On each arm of a light quadcopter a gear takes the motor's drive and carries the propeller. Heights are in mm above the top of the rotor's upper bearing.

- Pinion: nylon, 9 teeth, module 0.4, 20°, profile shift +0.45, axis 12.8 away, full teeth from −0.5 to 2.7.
- Recess around the gear: 23.6 across, floor at −0.5. Cooling air must get down through it.
- Steel shaft: ends at 5.5, knurled to 1.9 across over its last 5; to be pressed in from below. Leave 0.3 of end float over the bearing.
- Propeller hub: starts at 3.3 with a round 5.0 socket. From 7.1 to 12.1 the socket narrows to two flats 3.72 apart. A 1.7 mm screw from above reaches down to 7.3.
- 7,100 rpm, 9.5 mN m at most, 0.75 N of upward pull, no lubrication.
- Propellers get changed by the owner.
- Output: 400,000 a year.

Dry running at speed points to acetal, and moulding makes gear and propeller mount in one piece. With 12.8 mm centres and 9 teeth on the pinion, the gear gets 55. Its shift of −0.45 balances the pinion's, so standard centres hold. Over the tips it is 22.4 mm and clears the recess.

The teeth are 2.2 mm wide. Their load is 9.5 mN m/11 mm = 0.9 N. Inside the rim the web is dished to 1.3 mm, and six 3 mm holes let air through.

A tall spigot rises from the middle. Its lower part is round and centres the propeller; the upper part has flats 3.6 mm apart that drive it. The top has a 1.3 mm pilot hole for the screw.

From below, a 1.81 mm bore grips the shaft's 1.9 mm knurl. A small boss round it ends 0.3 mm above the bearing, which sets the end float.

The model, in CadQuery:

```python
"""Gear. z points up; the top of the upper bearing, the brief's zero, is at z = 28.7 (TUBE_TOP)."""

from math import acos, cos, degrees, pi, radians, sin, sqrt, tan
import cadquery as cq

FINE_DRAFT = 0.7
LEAD_IN = 0.3
PILOT = 1.3
MODULE = 0.4
PRESSURE_ANGLE = 20
GEAR_TEETH = 55
SHIFT = 0.45
BACKLASH = 0.12
TUBE_BOTTOM = 18.5
TUBE_TOP = 28.7
WASHER_T, END_FLOAT = 0.3, 0.3
SHAFT_L = 16
KNURL_D = 1.9
SHAFT_Z = TUBE_BOTTOM - WASHER_T
GEAR_Z, GEAR_FACE, GEAR_HOLE_D, GEAR_HOLE_R = 29.2, 2.2, 3, 6.2
SPIGOT_D, SPIGOT_FLATS, SPIGOT_STEP, SPIGOT_TOP = 4.8, 3.6, 35.6, 40.8


def polar(r, angle):
    return (r * cos(radians(angle)), r * sin(radians(angle)))


def peg(d, start, end, draft=FINE_DRAFT):
    height = abs(end - start)
    radii = (d / 2, d / 2 - height * tan(radians(draft)))[::1 if end > start else -1]
    return cq.Workplane(obj=cq.Solid.makeCone(*radii, height, pnt=cq.Vector(0, 0, min(start, end))))


def bore(body, d, mouth, end, lead_in=LEAD_IN):
    """A hole with a chamfer at its mouth."""
    body = body.cut(cq.Workplane("XY", origin=(0, 0, mouth)).circle(d / 2).extrude(end - mouth))
    return body.cut(peg(d + 2 * lead_in, mouth, mouth + (lead_in + 0.1) * (1 if end > mouth else -1), 45))


def teeth(count, shift, addendum, thinner=BACKLASH / 2):
    """Involute spur wheel with a tooth on +x."""
    alpha, pitch_r = radians(PRESSURE_ANGLE), MODULE * count / 2
    base, tip, root = pitch_r * cos(alpha), pitch_r + MODULE * (addendum + shift), pitch_r - MODULE * (1.4 - shift)
    middle, step = (base + tip) / 2, 360 / count

    def half_tooth(r):
        roll = acos(min(1.0, base / r))
        return degrees((pi / 2 + 2 * shift * tan(alpha) - thinner / MODULE) / count + tan(alpha) - alpha - tan(roll) + roll)

    wheel = cq.Workplane("XY", origin=(0, 0, GEAR_Z)).moveTo(*polar(base, -half_tooth(base)))
    for k in range(count):
        at = k * step
        wheel = (
            wheel.threePointArc(polar(middle, at - half_tooth(middle)), polar(tip, at - half_tooth(tip)))
            .lineTo(*polar(tip, at + half_tooth(tip)))
            .threePointArc(polar(middle, at + half_tooth(middle)), polar(base, at + half_tooth(base)))
            .threePointArc(polar(root, at + step / 2), polar(base, at + step - half_tooth(base)))
        )
    return wheel.close()


def spigot_outline(grow, z):
    r, y = SPIGOT_D / 2 + grow, SPIGOT_FLATS / 2 + grow
    x = sqrt(r**2 - y**2)
    return (
        cq.Workplane("XY", origin=(0, 0, z))
        .moveTo(x, -y)
        .threePointArc((r, 0), (x, y))
        .lineTo(-x, y)
        .threePointArc((-r, 0), (-x, -y))
        .close()
    )


def make_gear():
    gear = teeth(GEAR_TEETH, -SHIFT, 1).extrude(GEAR_FACE)
    gear = gear.cut(peg(18.4, GEAR_Z + GEAR_FACE, GEAR_Z + 1.3, 10))
    gear = gear.union(peg(SPIGOT_D + 0.12, GEAR_Z, SPIGOT_STEP))
    gear = gear.union(cq.Workplane("XY", origin=(0, 0, TUBE_TOP + END_FLOAT)).circle(2).extrude(GEAR_Z - TUBE_TOP - END_FLOAT))
    gear = gear.union(spigot_outline(0, SPIGOT_STEP).extrude(SPIGOT_TOP - LEAD_IN - SPIGOT_STEP, taper=FINE_DRAFT))
    gear = gear.union(spigot_outline(-0.05, SPIGOT_TOP - LEAD_IN).extrude(LEAD_IN, taper=35))
    gear = gear.cut(
        cq.Workplane("XY", origin=(0, 0, GEAR_Z))
        .polarArray(GEAR_HOLE_R, 0, 360, 6)
        .circle(GEAR_HOLE_D / 2)
        .extrude(GEAR_FACE)
    )
    gear = bore(gear, KNURL_D - 0.09, TUBE_TOP + END_FLOAT, SHAFT_Z + SHAFT_L, 0.2)
    return bore(gear, PILOT, SPIGOT_TOP, SPIGOT_STEP - 0.3, 0.15)


result = make_gear()
```
